Two of these hold a helicopter's tail servo under its round tail boom, one at each end of the servo.

- The boom is 32 mm across and anodised. It may not be drilled here.
- The servo's flange is 2.5 mm thick and stands upright; its back lies in the boom's vertical mid-plane. At each end it has two holes for M3 × 10 screws, 25 and 35 mm below the boom's axis.
- The servo's case begins 4 mm from the line of those holes, measured along the boom.
- At stall the servo's rod pulls 75 N along the boom, about 50 mm below its axis. The two share it.
- The servo's place along the boom is set at assembly and must then stay put.
- 80 a year.

The boom can't be drilled, so the part grips it: a slit ring with a foot for the servo, milled from 6061-T6 plate in one outline.

The servo's case leaves 4 mm beside the screw line, so the ring is 7 mm thick, 3.5 mm to each side. It is bored 32 mm with 3.5 mm of wall. An M3 screw draws the 3 mm slit shut, clear in the upper ear and threaded in the lower, and is driven from above. At a modest 500 N of screw pull the ring presses on the boom with 2π × 500 = 3.1 kN in all. With a friction of 0.15 that holds 470 N, against half of 75 N.

The foot hangs from the ring's underside, a quarter turn from the slit. Its face lies in the boom's mid-plane. It is 9 mm thick and threaded right through, and the screws engage for 7.5 mm.

CAD program (build123d, mm):

```python
"""Servo clamp."""

import math
from build123d import *

SERVO_HOLES = [(x, y) for x in (-14, 34) for y in (-5, 5)]  # standard servo, 48 x 10
BOOM_D = 32
CLAMP_T = 7
CLAMP_R = 19.5
PINCH_R = 22
TAIL_SERVO_DROP = 30
CLEAR = {3: 3.4, 4: 4.5, 5: 5.5, 6: 6.6}
SLIT, EAR = 3, 7.5  # a clamp's slit, and half the width over its two ears
X = Vector(1, 0, 0)
Y = Vector(0, 1, 0)
STANDING = (Align.CENTER, Align.CENTER, Align.MIN)
CUT = Mode.SUBTRACT


def polar(r, degrees):
    return r * math.cos(math.radians(degrees)), r * math.sin(math.radians(degrees))


def outline(corners, plane=Plane.XY):
    """A closed sketch through corners (x, y), rounded where a corner is (x, y, radius)."""
    with BuildSketch(plane) as sketch:
        Polygon(*[c[:2] for c in corners], align=None)
        for x, y, radius in (c for c in corners if len(c) > 2):
            fillet(sketch.vertices().sort_by_distance((x, y, 0))[0], radius)
    return sketch.sketch


def round_inside(plan, radius):
    """Rounds the sharp inside corners of the sketch in hand, as the cutter leaves them."""
    face = plan.sketch_local.face()
    solid_around = lambda v: sum(face.is_inside(Vector(v) + Vector(polar(0.2, a))) for a in range(5, 360, 10))
    fillet([v for v in plan.vertices() if solid_around(v) > 20], radius)


def post(points, way, d, length, mode=Mode.ADD):
    with Locations(*[Plane(p, z_dir=way) for p in points]):
        Cylinder(d / 2, length, align=STANDING, mode=mode)


def drill(points, way, d, depth):
    post(points, way, d, depth, CUT)


def pinch(point, way):
    """An M3 screw across a slit at point: clear in the first ear, threaded in the second."""
    drill([Vector(point) - way * EAR], way, CLEAR[3], EAR)
    drill([point], way, 3, EAR)


def clamp_ring(foot, ears):
    """A slit ring for the boom with a foot; ears: the angle at which it is slit."""
    with BuildSketch() as plan:
        Circle(CLAMP_R)
        add(outline(foot))
        with Locations(polar(PINCH_R - 2, ears)):
            RectangleRounded(11, 2 * EAR, 1.5, rotation=ears)
            round_inside(plan, 1.5)
            Rectangle(14, SLIT, rotation=ears, mode=CUT)
        Circle(BOOM_D / 2, mode=CUT)
    return plan.sketch


with BuildPart() as clamp:
    extrude(clamp_ring([(0, -15), (-9, -15), (-9, -TAIL_SERVO_DROP - 9, 2), (0, -TAIL_SERVO_DROP - 9)], 0), CLAMP_T / 2, both=True)
    pinch((PINCH_R, 0, 0), -Y)
    drill([(0, y - TAIL_SERVO_DROP, 0) for _, y in SERVO_HOLES[:2]], -X, 3, 9)

result = clamp.part
```
